A 15 mm worktop 400 mm deep spans 776 mm between a desk's sides, and a divider carrying two drawer runners hangs from its middle. We need a stiffener under it. With 300 N spread on the worktop and 60 N on the divider, the middle may sink 3 mm, and the drawer fronts must not touch the worktop. They have 3 mm above them when shut, but rise 2.1 mm before they are out from under it, which leaves 0.9 mm; their inner ends sink with the divider.

Heights are from the floor, depths from the sides' front edge, widths from the centre line. The worktop's underside is at 735, with 8 mm dowel holes at depth 62.5 and widths 192, 256 and 320 each way. Each side has a connector bolt at height 715 and a dowel at 689, also at depth 62.5. Bolts lock into 15 mm cams 24 mm from the joint; dowels are 30 mm long.

The divider's edge meets the part's rear face at depth 70, with pilots for 3.5 x 40 screws at heights 690 and 720. Drawers pass below, up to 671, and lift out ahead of depth 50. 10,000 a year, out of sight.

Alone, the worktop would sag 7.1 mm as a simple beam (E = 3,000 MPa). Height is the cheapest stiffness, so I stand a 15 x 60 mm board on edge. Sharing the load, the two sag 2.1 mm. Six dowels along the top edge resist slip between them and should reduce that; creep still has to be tested. As the fronts' inner ends sink with the divider, the worktop comes nearer to them by only a fifth of the 2.1 mm, about 0.4 mm at mid-drawer, which is less than the 0.9 mm they have on opening.

The 60 mm height leaves 4 mm above the passing drawers. The front face, at depth 55, stays 5 mm behind a drawer that is being lifted out.

It is sawn from the same 15 mm MDF as the carcass and painted. Each end has room for one cam and one dowel, 26 mm apart. The cam bores open forward, where a screwdriver reaches them before the drawers go in. Two countersunk holes in the middle take the divider's screws from the front.

CAD program (FreeCAD, mm):

```python
"""Top rail.

The origin is the middle of the front face, at height 705 and depth 55 in the desk; x runs across, y up and z forward.
"""

from math import radians, tan

import FreeCAD as App
import Part
from FreeCAD import Vector

LEFT, RIGHT = 1, -1
BOARD = 15
OPENING = 776  # between the sides
TOP_RAIL_H = 60
CAM_D = 15
CAM_SET = 24
CAM_DEEP = 12
BOLT_BORE = 8
DOWEL_D = 8
DOWEL_IN_EDGE = 21
DRILL_POINT = 118
TOP_RAIL_CAM, TOP_RAIL_DOWEL, DIVIDER_SCREWS = 10, -16, (-15, 15)  # above the top rail's middle
TOP_RAIL_DOWELS = (-320, -256, -192, 192, 256, 320)  # they resist slip between rail and top
UPSTAND_SCREW = (3.5, 40, 2.5, 4)


def edge(x, y, out):
    """A fitting's place in the middle of a board's edge, and the direction out of the edge."""
    return Vector(x, y, -BOARD / 2), Vector(*out)


def drill(body, places, d, depth):
    """Into an edge, where the hole ends in the drill's point."""
    point = d / 2 / tan(radians(DRILL_POINT / 2))
    for at, out in places:
        into = out * -1
        bit = Part.makeCylinder(d / 2, depth, at, into)
        bit = bit.fuse(Part.makeCone(d / 2, 0, point, at + into * depth, into))
        body = body.cut(bit)
    return body


def end_holes(y):
    return [edge(-hand * OPENING / 2, y, (-hand, 0, 0)) for hand in (LEFT, RIGHT)]


def top_rail_holes():
    return [edge(x, TOP_RAIL_H / 2, (0, 1, 0)) for x in TOP_RAIL_DOWELS]


d, _, _, clearance = UPSTAND_SCREW
cam_x = OPENING / 2 - CAM_SET

rail = Part.makeBox(OPENING, TOP_RAIL_H, BOARD, Vector(-OPENING / 2, -TOP_RAIL_H / 2, -BOARD))
for x in (-cam_x, cam_x):
    rail = rail.cut(Part.makeCylinder(CAM_D / 2, CAM_DEEP, Vector(x, TOP_RAIL_CAM, -CAM_DEEP)))
for y in DIVIDER_SCREWS:
    rail = rail.cut(Part.makeCylinder(clearance / 2, BOARD + 2, Vector(0, y, -BOARD - 1)))
    rail = rail.cut(Part.makeCone(0, d, d, Vector(0, y, -d)))  # 90 degree countersink
rail = drill(rail, end_holes(TOP_RAIL_CAM), BOLT_BORE, CAM_SET)
rail = drill(rail, end_holes(TOP_RAIL_DOWEL) + top_rail_holes(), DOWEL_D, DOWEL_IN_EDGE)

result = rail
Part.show(result)
```
